Each finger of a robot hand turns on a small frame that also carries its motor. Datum: the knuckle axis; x along it, y to the back of the hand, z up the finger.

- Knuckles are 18 mm apart, and the palm's seat is 16.2 mm wide.
- The finger's root is 12 mm wide, on a 3 mm pin, and must stop 2 degrees past straight.
- Worm and gearmotor stand along z at y = 10. The motor's face is at z = -10.9; it has a 4 mm pilot and two M1.6 threads 9 mm apart.
- A 2 mm cross pin at y = 10, z = 4.6 holds the worm's upper bearing. The lower one is a flanged bush, 4.02 mm outside, pressed into the frame above the motor's pilot, in the same 4 mm bore; its flange takes the downward thrust. Thrust is up to 145 N either way.
- A coupling link pivots on a 2.5 mm pin at y = -4.3, z = -3.5, on the -x side.
- Sensor leads must pass down to the palm.
- The worst torque is 1.0 N m, from a push on the fingertip.
- 200 a year.

What matters here is that worm and wheel keep their distance, so knuckle bore, motor seat and bearing pin all belong in one stiff piece. I mill it from 7075 as a small box, 16 mm wide and open at the front. A gap of 12.4 mm takes the finger and leaves cheeks of only 1.8 mm. The cross pin loads each with 72 N over 2 x 1.8 mm, or 20 MPa, which this alloy bears and nylon would not for long.

The floor is 2.5 mm thick. It holds the motor by two sunk M1.6 screws and has a 3 mm hole for the leads. The cheeks' tops are flat, 7.5 mm above the axis, and the finger's heel lands on them as its stop.

Four M2 threads in the 2.5 mm back wall hold the frame in the palm. At 1.0 N m the lower pair take about 48 N each.

The model, in CadQuery:

```python
"""Knuckle frame."""

import math
import cadquery as cq

CLEAR = {1.6: 1.8, 2: 2.2, 3: 3.4, 4: 4.5, 5: 5.5, 6: 6.6}
LEAD_WAY = 3
FRAME_W, FRAME_GAP, FRAME_R, FRAME_BACK, FRAME_WALL, FRAME_Z = 16, 12.4, 7.5, 17, 2.5, (-10.9, -8.4)
FRAME_FLAT, FRAME_TOP, FRAME_TOE = 11, 3.2, -2.8  # the end of the cheeks' flat, the top of the back, the front of the floor
FRAME_SCREWS = [(x, z) for z in (0.5, -6.5) for x in (-4, 4)]
KNUCKLE_LEAD = (4.6, 2.4)
THRUST_PIN_Z = 4.6
WORM_OFFSET = 10
N20_HOLES = 9
N20_PILOT = 4
N20_GRIP = 1.1
KNUCKLE_PIN = 3
LINK_PIN = 2.5
SMALL_PIN = 2
RUNNING = 0.03
TIGHT = 0.02
ANCHOR = (-4.3, -3.5)
BOTH = (1, -1)


def polar(r, angle):
    return r * math.cos(math.radians(angle)), r * math.sin(math.radians(angle))


def motor_frame(bore, *toe):
    """Holds a gearmotor and its worm at their distance from the wheel."""
    low, floor = FRAME_Z
    side = cq.Workplane("YZ", origin=(-FRAME_W / 2, 0, 0))
    corners = [polar(FRAME_R, 205), *toe, (FRAME_BACK, low), (FRAME_BACK, FRAME_TOP), (FRAME_FLAT, FRAME_R), (0, FRAME_R)]
    room = (
        cq.Workplane("XY", origin=(0, -2 * FRAME_R, floor))
        .box(FRAME_GAP, FRAME_BACK - FRAME_WALL + 2 * FRAME_R, 2 * FRAME_BACK, centered=(True, False, False))
        .edges("|Z")
        .fillet(1.6)
    )
    return (
        side.polyline(corners).close().extrude(FRAME_W)
        .union(side.circle(FRAME_R).extrude(FRAME_W))
        .cut(room)
        .cut(side.circle(bore / 2).extrude(FRAME_W))
        .cut(side.center(WORM_OFFSET, THRUST_PIN_Z).circle(SMALL_PIN / 2).extrude(FRAME_W))
        .cut(cq.Workplane("XY", origin=(0, WORM_OFFSET, low)).circle(N20_PILOT / 2).extrude(floor - low))
        .copyWorkplane(cq.Workplane("XY", origin=(0, WORM_OFFSET, floor)))
        .pushPoints([(s * N20_HOLES / 2, 0) for s in BOTH])
        .cboreHole(CLEAR[1.6], 3.2, floor - low - N20_GRIP, floor - low)
        .cut(cq.Workplane("XZ", origin=(0, FRAME_BACK, 0)).pushPoints(FRAME_SCREWS).circle(1).extrude(FRAME_WALL + 2))
    )


anchor = cq.Workplane("YZ", origin=(-FRAME_W / 2, *ANCHOR)).circle((LINK_PIN - TIGHT) / 2).extrude(FRAME_W / 2)
lead = cq.Workplane("XY", origin=(*KNUCKLE_LEAD, FRAME_Z[1])).circle(LEAD_WAY / 2).extrude(-FRAME_R)

frame = motor_frame(KNUCKLE_PIN + RUNNING, (FRAME_TOE, FRAME_Z[0])).cut(anchor).cut(lead)

result = frame
```
